- The tongue of a quarter-turn lock that pulls a cabinet door onto its foam seal.
- Datum: lock axis, and the door's outer face.
- Spindle: 7.8 mm square, 2.7 long, starting 8 behind the door's face. An M4 screw with a 12 mm washer clamps the part on it.
- The cabinet's lip stands below the axis: its edge is 21 away, its rear face 8 behind the door's face. The cabinet's floor is 30 from the axis, and so is its near side wall.
- The seal must be pressed from 6 to 4 mm as the lock turns; allow about 100 N at the cam.
- Turned by hand with a key, a few times a week. 10 a year.

A flat tongue would strike the lip's edge, because the uncompressed seal holds the door 2 mm too far out. The cam therefore needs a ramp.

I laser-cut it from 3 mm DC01, 18 wide and reaching 28 from the axis. That puts 7 mm behind the lip and leaves 2 to the floor. The two corners at the tip have 1 mm radius and swing at 29.2, which clears the floor and the side wall by 0.8; the other two have 4 mm. Turned a quarter, the cam reaches only 9 mm toward the lip and is well clear.

Both long edges are ground to 25° on the side that faces the lip, down to 0.8 mm. That gives 2.2 mm of lift at the very edge, but the rounded tip corner meets the lip first, 0.12 in from that edge, where the ramp is 0.86 thick. The cam therefore lifts 2.14, which is 0.14 more than the seal's 2. This is why the tip's corners are so small: with 4 mm radius they would meet the lip 0.6 in, where the ramp is already 1.09 thick, lift only 1.91 and catch on the lip. With a ramp on each edge, the cam works whichever way it turns.

An 8 mm square hole fits the spindle with 0.2 mm of play. The plate is 0.3 thicker than the square is long, so the screw clamps it firmly. Zinc plating protects the cut edges.

CAD program (CadQuery, mm):

```python
"""Lock cam. Its ramps draw the door onto the gasket.

The origin is on the lock axis, in the cam's inner face, 11 behind the outer face of the closed door.
+z points out through the door; with the lock closed, -y points down to the lip.
"""

import math
import cadquery as cq

SIDES = (-1, 1)
CAM_T, CAM_W, CAM_REACH, CAM_SQUARE, CAM_LAND, CAM_RAMP = 3, 18, 28, 8, 0.8, 25

half, run = CAM_W / 2, (CAM_T - CAM_LAND) / math.tan(math.radians(CAM_RAMP))

# Small corners at the tip, so that the ramp is still thin where it first meets the lip
cam = (
    cq.Workplane("XY")
    .moveTo(0, (half - CAM_REACH) / 2)
    .rect(CAM_W, half + CAM_REACH)
    .extrude(CAM_T)
    .edges("|Z and >Y")
    .fillet(4)
    .edges("|Z and <Y")
    .fillet(1)
)

for s in SIDES:
    ramp = (
        cq.Workplane("XZ")
        .polyline([(s * half, CAM_LAND), (s * half, CAM_T), (s * (half - run), CAM_T)])
        .close()
        .extrude(CAM_REACH, both=True)
    )
    cam = cam.cut(ramp)

square = (
    cq.Workplane("XY")
    .rect(CAM_SQUARE, CAM_SQUARE)
    .extrude(CAM_T)
    .edges("|Z")
    .fillet(0.5)
)

result = cam.cut(square)
```
